An air cylinder inside a gripper's arm moves a head outside it, and this part bridges the distance. It starts at the shoulder of the piston rod, which is 16 mm thick and ends in an M12 × 1.25 stud 24 mm long. It ends in a floating coupling with a plain M12 thread, 175 to 206 mm from that shoulder, against whose inner end a washer and thin nut, 8.5 mm together, are tightened; the head's place must be adjustable there. With the cylinder out, the arm's mouth lies 30 mm inward of the shoulder; on the way in, the part passes an 18 mm hole. It pushes with 754 N and pulls with 633 N, in the open, and 36 are made a year.

I keep the piston rod's 16 mm, which passes the 18 mm hole with 1 mm all round and touches nothing. The part is 200 mm long and leads no load sideways, so it needs no hardened surface. It does stand in the open, and stainless 303 bar stays clean without plating and turns well.

The inner end is tapped M12 × 1.25, 27 mm deep for the 24 mm stud. The outer end is an M12 stud 42 mm long. It is longer than the coupling needs, so the head can be shifted and then locked with the nut. A relief groove, 9.4 mm across, ends the thread; with 69 mm² it is the weakest section, and 754 N puts 11 MPa on it.

Two flats, 13 mm across, take a spanner. They lie 40 to 52 mm from the inner end, so with the cylinder out they are well clear of the arm's mouth.

The model, in CadQuery:

```python
"""Middle rod. Screws onto the piston rod, M12 x 1.25; its M12 stud sets the head's place in the stroke."""

import cadquery as cq

LEAD = 0.5  # lead-in chamfer of bores, spigots and shaft ends
STROKE = 125
BLOCK_IN = 300
MIDDLE_D, MIDDLE_END, MIDDLE_THREAD, MIDDLE_TAP = 16, 655, 42, 27
MIDDLE_FLATS = (13, 40, 52)  # across, from, to
SLIDE_CYLINDER = dict(out=30, thread=12, pitch=1.25)
MIDDLE_IN = BLOCK_IN + SLIDE_CYLINDER["out"] + STROKE
MIDDLE_L = MIDDLE_END - MIDDLE_IN


def tapped(d, depth, pitch):
    """A blind thread, drilled three pitches deeper."""
    drill = cq.Workplane("XY").circle(round(d - pitch, 1) / 2).extrude(depth + 3 * pitch)
    return cq.Workplane("XY").circle(d / 2).extrude(depth).union(drill)


def flats(across, low, high, d):
    """Two spanner flats."""
    return (
        cq.Workplane("XY", origin=(0, 0, low))
        .rarray(across + d, 1, 2, 1)
        .box(d, 2 * d, high - low, centered=(True, True, False))
    )


MIDDLE_SHOULDER, MIDDLE_RELIEF = MIDDLE_L - MIDDLE_THREAD, (9.4, 4)

rod = (
    cq.Workplane("XY")
    .circle(MIDDLE_D / 2)
    .extrude(MIDDLE_SHOULDER)
    .faces("<Z").edges().chamfer(0.3)
    .faces(">Z").edges().chamfer(LEAD)
    .faces(">Z").workplane()
    .circle(MIDDLE_RELIEF[0] / 2)
    .extrude(MIDDLE_RELIEF[1])
    .faces(">Z").workplane()
    .circle(12 / 2)
    .extrude(MIDDLE_THREAD - MIDDLE_RELIEF[1])
    .faces(">Z").edges().chamfer(1.2)
    .cut(tapped(SLIDE_CYLINDER["thread"], MIDDLE_TAP, SLIDE_CYLINDER["pitch"]))
    .cut(flats(*MIDDLE_FLATS, MIDDLE_D))
)

result = rod
```
